- Links an air cylinder's rod to five needles in a cloth gripper; moves 15 mm outward and back.
- Datum: rod axis at the cylinder's rear face. Z outward, Y toward the needles. Positions are with the needles out.
- Cylinder: 25 mm square, Z 0 to 42.
- Rod: 6 mm, ends at Z 48, M3 inside, with a hard washer 6 x 0.5 on its end. Its screw is M3 x 8 with a low head, 5.5 x 2, on a conical washer 0.45 thick.
- Needles: 1.2 mm, points toward −Z, each replaceable alone. Tails at Z 11.7 (Y 15.3; X −10.35, −1.15, 8.05) and Z 20.4 (Y 20.3; X −3.45, 5.75).
- Stroke stop: M5 x 30 screw at Y 18.1, outer end at Z 49.5, retained by a hollow M8 x 1 screw. Its nut, 10 wide with its top at Y 22.15, travels between Z 22 and 45. The nut's 2 mm finger reaches down to Y 6.5 and lands on the cylinder's end through a 1 mm bumper. A gauge reads the finger at Y 7.8.
- Forces: 59 N inward, 79 N outward, 1.4 N m from the needles' offset.
- Room: 36 mm wide, Z 0 to 58, Y up to 27.
- Yearly need: 1,000.

The needles lie above the cylinder and the rod ends beyond its front face, so the part is an L: an arm 11 mm thick passing 0.8 mm over the cylinder, and a leg 6 mm thick down to the rod. It is milled from 6061-T6 and anodised.

The nose steps back 8.7 mm between the rows, so all sockets are equally deep. Each is 1.25 mm, with a 1.9 mm mouth to catch a new needle's tail. An M3 clamp hole stands 6 mm behind each socket's face. Its flat floor backs the needle under the screw.

The rod's pilot is 6.2 mm, so the rod can float until the needles have aligned the carrier. The screw's head is sunk 2.5 mm into the leg.

A pocket 26.5 x 23 x 9 mm houses the stop and lightens the arm. It leaves a 2 mm roof, which keeps the nut from turning, and 1.75 mm side walls. A 3.5 mm hole through the leg admits the gauge.

The model, in build123d:

```python
"""Needle carrier."""

import math
from build123d import *

LENGTH = 135  # of the whole gripper with its needles out; it has a carrier at each end
HEIGHT = 56  # from the gripper's sole to its flat contact face, where the needles come out
STROKE, LEAST_STROKE = 15, 0.5
ANGLE = 30  # of needles and rods to the contact face
SIN, COS, TAN = (f(math.radians(ANGLE)) for f in (math.sin, math.cos, math.tan))
BEVEL = 0.7  # along the edges of the arm's sides and of the leg's end
EDGE = 0.4  # across the nose and its step
LEAD_IN = 0.3  # at the mouths of holes and the ends of shafts
SPOT_L = 0.1  # a mouth that is spotted with a drill has this much of its full diameter
M3, M4, M5, M8 = 3, 4, 5, 8
PITCH = {M3: 0.5, M4: 0.7, M5: 0.8, M8: 1}  # M8 has the fine pitch
CORE = {d: d - pitch for d, pitch in PITCH.items()}
M3_CLEAR, M3_COUNTERBORE = 3.4, 6
SEAT_X, SEAT_Z = 9.3, 31.7  # this part's origin, from the gripper's middle and above its sole
NEEDLE_D = 1.2
NEEDLE_L = 48  # the tails lie in the carrier
TAIL_BEVEL = 0.5  # leads the tail into its socket
REACH = 7.1  # of the points beyond the contact face
LANE = 2.3  # from one needle to the next across the gripper, the other carrier's needles counted too
LOWER_ROW, UPPER_ROW = 15.3, 20.3  # above the rod
LOWER = [(k * LANE, LOWER_ROW) for k in (-4.5, -0.5, 3.5)]
UPPER = [(k * LANE, UPPER_ROW) for k in (-1.5, 2.5)]
BLOCK = 25
BLOCK_L = 42
ROD_OUT = 6
ROD_END = BLOCK_L + ROD_OUT
CARRIER_W, CARRIER_L = 30, 51.5
ARM_GAP, ARM_T, NOSE_T, LEG_T = 0.8, 11, 6, 6
ARM_UNDER = BLOCK / 2 + ARM_GAP
NOSE_TOP, ARM_TOP = ARM_UNDER + NOSE_T, ARM_UNDER + ARM_T
CARRIER_END = (LENGTH / 2 - SEAT_X - ARM_TOP * SIN) / COS
LEG_Z, NOSE_Z = CARRIER_END - LEG_T, CARRIER_END - CARRIER_L
ROW_STEP = (UPPER_ROW - LOWER_ROW) / TAN  # so that needles of one length serve both rows
STEP_Z = NOSE_Z + ROW_STEP
LEG_SHOULDER, LEG_R = 3.3, 3
TONGUE_W, TONGUE_END, TONGUE_ROOT_R = 15, -4.7, 3.5
BEVEL_SHORT, RUN_OUT_R = 4.8, 1.4  # the bevels under the arm run out before the leg
GAUGE_HOLE_D, GAUGE_HOLE_Y = 3.5, 7.8  # a depth gauge reads the stroke off the nut's finger through the leg
CLAMP_BACK = 6
CLAMP_BED = 0.1  # the needle lies this deep in the flat floor of its clamp hole, which backs it under the screw
CLAMP_DRILL = NOSE_TOP - LOWER_ROW + NEEDLE_D / 2 - CLAMP_BED
CLAMP_THREAD = CLAMP_DRILL - 1.5 * PITCH[M3]  # cut with a bottoming tap, lead form E
SOCKET_D, SOCKET_MOUTH_D = 1.25, 1.9  # the mouth catches a new needle's tail 0.85 off its line
WASHER_T = 0.5
PILOT_D, PILOT_L = 6.2, ROD_END + WASHER_T - LEG_Z  # the rod floats in it until the screw is tight
ROD_SCREW_SUNK = 2.5
STOP_TRAVEL = STROKE - LEAST_STROKE
BUMPER_T = 1
DOG_L = 8.5  # the dog is the stroke stop's nut
FINGER_T = 2
DOG_Z = BLOCK_L + BUMPER_T + FINGER_T  # its back, at full stroke
POCKET_W, POCKET_Z, POCKET_DEPTH, POCKET_R = 26.5, (DOG_Z - DOG_L - STOP_TRAVEL, DOG_Z), 9, 4.5
STOP_Y = ARM_UNDER + 4.8
JOURNAL_D, JOURNAL_L = 5.1, 2.5  # the lead screw's ends lie in the pocket's wall and in the lock screw


def along_at(up, z):
    """How far along the rod's axis a line at that distance from it reaches the height z above the gripper's sole."""
    return (SEAT_Z + up * COS - z) / SIN


def both_sides(half):
    return [*half, *[(-x, z) for x, z in reversed(half)]]


TAIL_Z = {row: along_at(row, HEIGHT + REACH) + NEEDLE_L for row in (LOWER_ROW, UPPER_ROW)}
SOCKET_L = TAIL_Z[LOWER_ROW] - NOSE_Z - ((SOCKET_D - NEEDLE_D) / 2 + TAIL_BEVEL) * math.tan(math.radians(31))  # the tail stands in the drill's point
ROWS = ((LOWER, NOSE_Z, NOSE_TOP), (UPPER, STEP_Z, ARM_TOP))  # needles, the face they enter, the face of their set screws


def hole(*steps, mouth=0):
    """The room of a hole that runs down from z = 0. A step is (diameter, depth, angle of its floor); mouth is a 45 degree lead-in."""
    radii = [step[0] / 2 for step in steps] + [0]
    section = [(0, 0), (radii[0] + mouth, 0)] + [(radii[0], -mouth)] * bool(mouth)
    for (_, depth, angle), r, inner in zip(steps, radii, radii[1:]):
        section += [(r, -depth), (inner, -depth - (r - inner) * math.tan(math.radians(90 - angle / 2)))]
    with BuildPart() as room:
        with BuildSketch(Plane.XZ):
            Polygon(*reversed(section), align=None)
        revolve(axis=Axis.Z)
    return room.part


def tapped(d, thread, drill, angle=140):
    return (d, thread, 180), (CORE[d], drill, angle)


def from_below(x, y, z=0):
    return Location((x, y, z), (180, 0, 0))


socket = hole((SOCKET_MOUTH_D, SPOT_L, 118), (SOCKET_D, SOCKET_L, 118))
clamp = hole(*tapped(M3, CLAMP_THREAD, CLAMP_DRILL, 180), mouth=LEAD_IN)
rod_screw = hole((M3_COUNTERBORE, ROD_SCREW_SUNK, 180), (M3_CLEAR, LEG_T, 180), mouth=LEAD_IN)
pilot = hole((PILOT_D, PILOT_L, 180), mouth=LEAD_IN)
gauge_hole = hole((GAUGE_HOLE_D, LEG_T, 180), mouth=LEAD_IN)
lock_thread = hole((M8, CARRIER_END - POCKET_Z[1], 180), mouth=LEAD_IN)
journal = hole((JOURNAL_D + 2 * LEAD_IN, SPOT_L, 118), (JOURNAL_D, JOURNAL_L, 180))
half = CARRIER_W / 2
with BuildPart() as carrier:
    with BuildSketch(Plane.XY.offset(NOSE_Z)) as end:  # the leg, with its tongue round the rod
        Polygon(*both_sides([(TONGUE_W / 2, TONGUE_END), (TONGUE_W / 2, LEG_SHOULDER), (half, LEG_SHOULDER), (half, ARM_TOP)]), align=None)
        fillet(end.vertices().group_by(Axis.Y)[1].sort_by(Axis.X)[1:3], TONGUE_ROOT_R)
        fillet(end.vertices().group_by(Axis.Y)[0] + end.vertices().group_by(Axis.Y)[-2].sort_by(Axis.X)[::3], LEG_R)
    extrude(amount=CARRIER_L)
    with Locations((0, ARM_UNDER, LEG_Z)):  # room for the cylinder
        Box(CARRIER_W, ARM_UNDER - TONGUE_END, CARRIER_L, align=(Align.CENTER, Align.MAX, Align.MAX), mode=Mode.SUBTRACT)
    with Locations((0, NOSE_TOP, STEP_Z)):  # the nose's step
        Box(CARRIER_W, ARM_TOP - NOSE_TOP, ROW_STEP, align=(Align.CENTER, Align.MIN, Align.MAX), mode=Mode.SUBTRACT)
    flanks = [e for e in carrier.edges() if abs(e.center().X) > half - 0.01 and e.center().Y > ARM_UNDER + 1]
    heel = [e for e in carrier.edges().group_by(Axis.Z)[-1] if e.center().Y < ARM_UNDER]
    chamfer(flanks + heel, BEVEL)
    with BuildSketch(Plane.XY.offset(NOSE_Z)):
        with Locations((half, ARM_UNDER), (-half, ARM_UNDER)):
            RegularPolygon(BEVEL, 4)
    extrude(amount=LEG_Z - BEVEL_SHORT - NOSE_Z, mode=Mode.SUBTRACT)
    with Locations(*[Location((side * (half + RUN_OUT_R - BEVEL), ARM_UNDER, LEG_Z - BEVEL_SHORT), (-90, 0, 0)) for side in (1, -1)]):
        Cone(2 * RUN_OUT_R, 0, 2 * RUN_OUT_R, mode=Mode.SUBTRACT)
    with BuildSketch(Plane.YZ):  # bevels across the nose and the step
        with Locations(*[(top, face) for _, face, top in ROWS]):
            RegularPolygon(EDGE, 4)
    extrude(amount=half, both=True, mode=Mode.SUBTRACT)
    with BuildSketch(Plane.XZ.offset(-ARM_UNDER)):
        with Locations((0, sum(POCKET_Z) / 2)):
            RectangleRounded(POCKET_W, POCKET_Z[1] - POCKET_Z[0], POCKET_R)
    extrude(amount=-POCKET_DEPTH, mode=Mode.SUBTRACT)
    with Locations((0, 0, CARRIER_END)):
        add(rod_screw, mode=Mode.SUBTRACT)
    with Locations((0, GAUGE_HOLE_Y, CARRIER_END)):
        add(gauge_hole, mode=Mode.SUBTRACT)
    with Locations((0, STOP_Y, CARRIER_END)):
        add(lock_thread, mode=Mode.SUBTRACT)
    with Locations((0, STOP_Y, POCKET_Z[0])):
        add(journal, mode=Mode.SUBTRACT)
    with Locations(from_below(0, 0, LEG_Z)):
        add(pilot, mode=Mode.SUBTRACT)
    for row, face, top in ROWS:
        with Locations(*[from_below(x, y, face) for x, y in row]):
            add(socket, mode=Mode.SUBTRACT)
        with Locations(*[Location((x, top, face + CLAMP_BACK), (-90, 0, 0)) for x, _ in row]):
            add(clamp, mode=Mode.SUBTRACT)

result = carrier.part
```
